This hub closes the geared end of a tubular dough roller and joins the roller to its gear. All positions run outward from the shoulder in the tube's end, where a 22 mm seat, 9 mm deep, begins. On one roller the hub turns in a 15 mm bush that lies from 8.2 to 11.4 mm. On the other it turns on a fixed 9.94 mm shaft that passes right through.

The gear's face is at 11.7 mm. It has a round pocket 14.9 mm across and 3 mm deep, crossed by a key 3.7 mm wide, and a 10.3 mm bore. The pocket's four corners beside the key are rounded to 0.25 mm. The hub passes up to 3.5 N m and carries about 350 N sideways. It works in food-grade grease with flour near. The yearly number is 200,000, the same part for both rollers.

One shape has to serve as journal on one roller and as bearing on the other. Sintered stainless steel suits it: every feature lies along one pressing axis, and no plating is needed near food. The fitting faces are sized afterwards.

The plug is 22.025 mm across and 8 mm long, a 0.025 mm press fit with a small lead-in. It stops 1 mm inside the tube's end, so the bush's flange can sit there.

The neck is 14.85 mm for the bush and the bore 10 mm for the shaft, which leaves a 2.4 mm wall. The end, at 14.7 mm, is slotted 4 mm wide and 3 mm deep. The two prongs left fill the gear's pocket on either side of its key. Their four outer corners are rounded to 0.4 mm over the prongs' full 3 mm, since sharp ones would foul the pocket's rounded ones by 0.03 mm and not go in. At 3.5 N m each contact takes 3500 / 11.4 = 307 N on 1.8 x 3 mm, about 57 MPa.

The part in OpenSCAD (millimetres):

```openscad
// Gear hub.

$fn = 96;

ROLLER_L = 149.2;
SEAT_D = 22;
SEAT_L = 9;
HUB_X = ROLLER_L / 2 - SEAT_L;
PLUG_D = SEAT_D + 0.025;
PLUG_L = 8;
NECK_D = 14.85;
KEY_SLOT = 4;
GEAR_X = 77.3;
KEY_L = 3;
PRONG_R = 0.4;  // clears the gear pocket's corners, which are rounded to 0.25
SHAFT_BORE = 10;

gear_face = GEAR_X - HUB_X;
eps = 0.01;

// The part of a hub that is pressed into a roller, with its lead-in.
module plug(diameter) {
    r = diameter / 2;
    rotate_extrude()
        polygon([[0, 0], [r - 0.5, 0], [r - 0.2, 0.3], [r, 0.3], [r, PLUG_L], [0, PLUG_L]]);
}

module neck() {
    cylinder(d = NECK_D, h = gear_face);
}

// The slot leaves two prongs, whose four outer corners are rounded
module prongs() {
    translate([0, 0, gear_face - eps])
        linear_extrude(KEY_L + eps)
            offset(r = PRONG_R) offset(delta = -PRONG_R)
                difference() {
                    circle(d = NECK_D);
                    square([KEY_SLOT, PLUG_D], center = true);
                }
}

module hub() {
    difference() {
        union() {
            plug(PLUG_D);
            neck();
            prongs();
        }
        translate([0, 0, -eps])
            cylinder(d = SHAFT_BORE, h = gear_face + KEY_L + 2 * eps);
    }
}

hub();
```
